Operators of a wafer spin coater watch the wafer through the top of its lid, and four nozzles dispense through the same window. Datum: centre of the window's seat, z up, x along the nozzles' travel.

- Seat: flat face outside radius 148 mm. A hollow seal at radius 156.5 mm stands 0.6 mm proud of it and must be pressed flush.
- A screwed ring clamps the window. Its bore is 330 mm up to z = 7 and 296 mm from there to its top at z = 14.
- A foam gasket crosses the joint of window and ring at z = 14 and needs a level face. It leaves x ±145 free where y is within ±17.
- Nozzles: 6 mm diameter, 14 mm apart on y = 0, tips at z = -9. The outermost centres reach x = -42 and 135, with 2 mm of overrun each way.
- The nozzle holder passes at z = 22. Dust from its drive must not slide into the chamber.
- Splashes of photoresist, IPA, TMAH and dilute HF, up to 60 °C.
- 50 a year.

The window must stay clear under splashes of dilute HF, which etches glass. I chose PMP, a clear plastic, milled from plate and polished; 50 a year don't justify a mould. Its resistance to all four liquids at 60 °C is to be tested by soaking.

It is a stepped disc. The rim, 329 mm across and 7 mm thick, lies under the ring's step and presses the seal flush, so the window needs no screw holes. The middle, 295.5 mm across, rises to 14 mm, level with the ring, and so gives the gasket its flat face.

The nozzles' paths overlap, so one slot serves all four. It is 9 mm wide, which leaves 1.5 mm on each side of a nozzle, and 188 mm long, which leaves 0.5 mm at either end of the overrun.

A rim 2.5 mm thick and 6 mm high surrounds the slot and holds back dust lying on the window. Its top is at z = 20, 2 mm under the passing holder.

The part in build123d (millimetres):

```python
"""Window."""

from build123d import *

LID_T = 120
WINDOW_R = 148
WINDOW_RIM_R = 165
WINDOW_Z = 106
WINDOW_RIM_T = 7
COAMING_T = 2.5
COAMING_H = 6
CARRIAGE_MIN = -21
CARRIAGE_MAX = 114
NOZZLE_XS = (-21, -7, 7, 21)
NOZZLE_D = 6
OVERRUN = 2
LOW = (Align.CENTER, Align.CENTER, Align.MIN)

left, right = CARRIAGE_MIN + NOZZLE_XS[0], CARRIAGE_MAX + NOZZLE_XS[-1]
with BuildPart() as window:
    Cylinder(WINDOW_RIM_R - 0.5, WINDOW_RIM_T, align=LOW)
    Cylinder(WINDOW_R - 0.25, LID_T - WINDOW_Z, align=LOW)
    for wall, mode in ((COAMING_T, Mode.ADD), (0, Mode.SUBTRACT)):
        with BuildSketch():
            with Locations(((left + right) / 2, 0)):
                SlotCenterToCenter(right - left + OVERRUN, NOZZLE_D + 3 + 2 * wall)
        extrude(amount=LID_T - WINDOW_Z + COAMING_H, mode=mode)

result = window.part
```
